A tyre plug travels into the puncture inside this part. Distances run forward from the rear face of the slide that carries it.

The slide has a 7.2 mm bore with a counterbore 8.2 mm across and 1 mm deep at the rear. An O-ring with a fitted bore of 6.8 mm sits at 9.75 mm and holds the part by friction. The part enters from behind, is drawn back 39 mm while idle and comes out for every new plug.

The plug has a brass tip 7.16 mm across with a flat shoulder, then a 6.3 mm skirt, a gripping bead of 6.5 mm and a loose cord of 6.1 x 50 mm. A 5 mm rod pushes the cord from behind with 200 N. Pushing into the tyre loads the tip's shoulder equally. The part's rear end then backs onto the flat face of a steel spindle, 0.65 mm behind the slide's rear face; the rod comes through the spindle's 5.5 mm bore.

The tread stands at 48.4 mm, and the mouth must pass a tyre 12 mm thick. Yearly: 25, plus spares if they prove useful.

Tread position and tyre thickness put the mouth beyond 60.4 mm; I make the tube 62 mm long. Pushed back 0.65 mm onto the spindle, its mouth still stands at 61.35 mm. A bore of 6.4 mm leaves the cord loose and grips only the bead. The outside is 7.16 mm, flush with the tip, so the wall is 0.38 mm.

Drawn C360 brass is faced and turned, and needs no coating. A rim of 7.8 x 1 mm stops it in the counterbore.

A square end would shave the O-ring at every loading. The front therefore has a 15° lead-in that starts at 6.76 mm, inside the ring's 6.8 mm, and blends into the outside with R2. Once in, the ring is squeezed 0.18 mm.

That leaves a narrow mouth. From 6.5 to 6.76 mm it has 2.7 mm², so 200 N gives 74 MPa, which drawn brass carries. The land is only 0.13 mm wide, so an empty tube must be handled with care.

The model, in CadQuery:

```python
"""Plug tube."""

import math
import cadquery as cq

CHAMFER = 0.3
TUBE_D, TUBE_BORE, TUBE_L = 7.2, 6.4, 62
TUBE_RUN_D = TUBE_D - 0.04
TUBE_RIM_D, TUBE_RIM_L, TUBE_MOUTH = 7.8, 1, 0.05
TUBE_LEAD, TUBE_LEAD_ANGLE, TUBE_BLEND = 0.2, 15, 2  # rounded lead-in for the O-ring (ISO 3601-2); it starts inside the fitted ring's bore
TUBE_END_D = TUBE_RUN_D - 2 * TUBE_LEAD
TUBE_LEAD_Z = TUBE_L - TUBE_LEAD / math.tan(math.radians(TUBE_LEAD_ANGLE))

lead_angle = math.radians(TUBE_LEAD_ANGLE)
blend_l = TUBE_BLEND * math.tan(lead_angle / 2)  # from the corner to each end of the blend

result = (
    cq.Workplane("XZ")
    .moveTo(TUBE_BORE / 2 + CHAMFER, 0)
    .lineTo(TUBE_RIM_D / 2, 0)
    .lineTo(TUBE_RIM_D / 2, TUBE_RIM_L)
    .lineTo(TUBE_RUN_D / 2, TUBE_RIM_L)
    .lineTo(TUBE_RUN_D / 2, TUBE_LEAD_Z - blend_l)
    .tangentArcPoint(
        (TUBE_RUN_D / 2 - blend_l * math.sin(lead_angle), TUBE_LEAD_Z + blend_l * math.cos(lead_angle)),
        relative=False,
    )
    .lineTo(TUBE_END_D / 2, TUBE_L)
    .lineTo(TUBE_BORE / 2 + TUBE_MOUTH, TUBE_L)
    .lineTo(TUBE_BORE / 2, TUBE_L - TUBE_MOUTH)
    .lineTo(TUBE_BORE / 2, CHAMFER)
    .close()
    .revolve(360, (0, 0), (0, 1))
)
```
